A quadcopter's 850 g battery is strapped to its flat top deck. This piece lies between them, stops the pack sliding and keeps it off the screws.

Four button heads, 5.7 mm across and 1.65 mm high, stand on the deck at (±26.3, -47) and (±24, 14.7), with x from the centre line and y rearward. Openings in the deck begin at y = 43 behind. In front there is a slot on each side from x = 9.5, starting at y = -54; leave these uncovered. Other openings between them may be covered.

The pack presses down with 55 N at full thrust, plus the pull of the strap. It is used outdoors, up to 35 °C. 2,000 a year.

Grip and a little thickness are all this needs, so it is flat EPDM rubber, die-cut from adhesive-backed strip.

The screw heads set the thickness. At 2 mm the rubber stands 0.35 mm above them. The 55 N spreads over some 2,700 mm² of rubber with deck beneath it, about 0.02 MPa, which hardly compresses it. The strap's pull comes on top, but to squeeze solid EPDM, with a modulus of about 3 MPa, by 0.35 mm takes some 0.5 MPa, or 1,400 N. No strap pulls that hard, so the pack does not come down on steel.

The heads also shape the sides. The pad is 41.6 mm wide beside the front pair and 37.6 mm beside the rear pair, more than 2 mm clear of each head. Its front end narrows to pass between the two slots, and the rear end stops at y = 41.3, short of the openings.

All corners are rounded, which suits a bent steel rule.

The model, in FreeCAD:

```python
"""Battery pad."""

import math
import FreeCAD as App
import Part
from FreeCAD import Vector

PAD_T = 2


def belt(*circles):
    """A face bounded by arcs and their common tangents: (x, y, radius) anticlockwise, the radius negative where the edge is hollow."""
    following = circles[1:] + circles[:1]
    runs = []
    for (x0, y0, r0), (x1, y1, r1) in zip(circles, following):
        heading = math.atan2(y1 - y0, x1 - x0) + math.asin((r0 - r1) / math.hypot(x1 - x0, y1 - y0))
        out = Vector(math.sin(heading), -math.cos(heading), 0)
        runs.append((Vector(x0, y0, 0) + out * r0, Vector(x1, y1, 0) + out * r1))
    edges = []
    for (start, end), (onward, _), (x, y, r) in zip(runs, runs[1:] + runs[:1], following):
        centre = Vector(x, y, 0)
        middle = centre + (end + onward - centre * 2).normalize() * abs(r)
        edges.append(Part.LineSegment(start, end).toShape())
        edges.append(Part.Arc(end, middle, onward).toShape())
    return Part.Face(Part.Wire(edges))


def mirrored(*half):
    """The outline whose right half, from nose to tail, is given."""
    return belt(*half, *[(-x, y, r) for x, y, r in reversed(half) if x])


outline = mirrored((0, -59.5, 2), (13, -53.3, -2), (18.8, -49, 2), (18, -45.5, 2.8), (22.8, -38.5, -5), (27.8, 3, -10), (14.8, 15, 4),
                   (21.3, 25.5, -7), (10, 37.3, 4), (0, 37.5, -3))

result = outline.extrude(Vector(0, 0, PAD_T))
Part.show(result)
```
